- Carries two idle front wheels, one on each side of a narrow steered fork.
- All distances are from the fork's middle plane.
- Fork: two plates, each from 22 to 30 mm out, with 25.3 mm holes; this part is welded into them.
- Wheels: bought, 50 mm wide, each on two 6004 bearings (bore 20 mm, width 12 mm) flush with its faces. Inner faces at 55 mm.
- The wheels must turn freely without being pinched, and come off for replacement.
- Worst load: 2 kN upward on one wheel alone, in a hard stop over a floor joint.
- Annual need: 300.

A wheel's middle lies 80 mm out and the fork's plate ends at 30 mm, so the axle is a short cantilever of 50 mm on each side. I turn it from 25 mm S355 bar, 210.8 mm long.

The full 25 mm runs out to 55 mm. There it steps down to 20 mm for the bearings, and the shoulder sets the wheel's place. The two critical sections come out alike: 2,000 × 50 / 1,534 = 65 MPa at the fork and 2,000 × 25 / 785 = 64 MPa at the step. A plain 20 mm bar would see 127 MPa at the fork and have no shoulder.

Each seat is 50.4 mm long, 0.4 mm more than the wheel, so a washer on the end cannot pinch the bearings. An M8 thread, 16 mm deep, in each end holds that washer and lets the wheel come off with one screw.

CAD program (CadQuery, mm):

```python
"""Front axle."""

import cadquery as cq

PITCH = {3: 0.5, 4: 0.7, 5: 0.8, 6: 1, 8: 1.25, 10: 1.5, 16: 2}  # ISO 261
B6004 = (20, 42, 12)
END_PLAY = 0.4  # of an idle wheel on its axle
EDGE = 0.5  # lead-in on turned pieces
AXLE_D = 25
FRONT_WHEEL_W = 50
FRONT_WHEEL_Y = 55


def tapped_end(size, z, depth):
    """A tapped hole from its chamfered mouth at z down to the drill's point."""
    core = size - PITCH[size]
    floor = z - depth - 3 * PITCH[size]
    return (
        cq.Workplane("XZ")
        .polyline([
            (0, z),
            (size / 2 + EDGE, z),
            (size / 2, z - EDGE),
            (size / 2, z - depth),
            (core / 2, z - depth),
            (core / 2, floor),
            (0, floor - 0.3 * core),
        ])
        .close()
        .revolve(360, (0, 0, 0), (0, 1, 0))
    )


end = FRONT_WHEEL_Y + FRONT_WHEEL_W + END_PLAY
journals = cq.Workplane("XY").cylinder(2 * end, B6004[0] / 2).faces("|Z").edges().chamfer(EDGE)
hole = tapped_end(8, end, 16)
axle = (
    cq.Workplane("XY")
    .cylinder(2 * FRONT_WHEEL_Y, AXLE_D / 2)
    .faces("|Z").edges().chamfer(EDGE)
    .union(journals)
    .cut(hole)
    .cut(hole.mirror("XY"))
)

result = axle
```
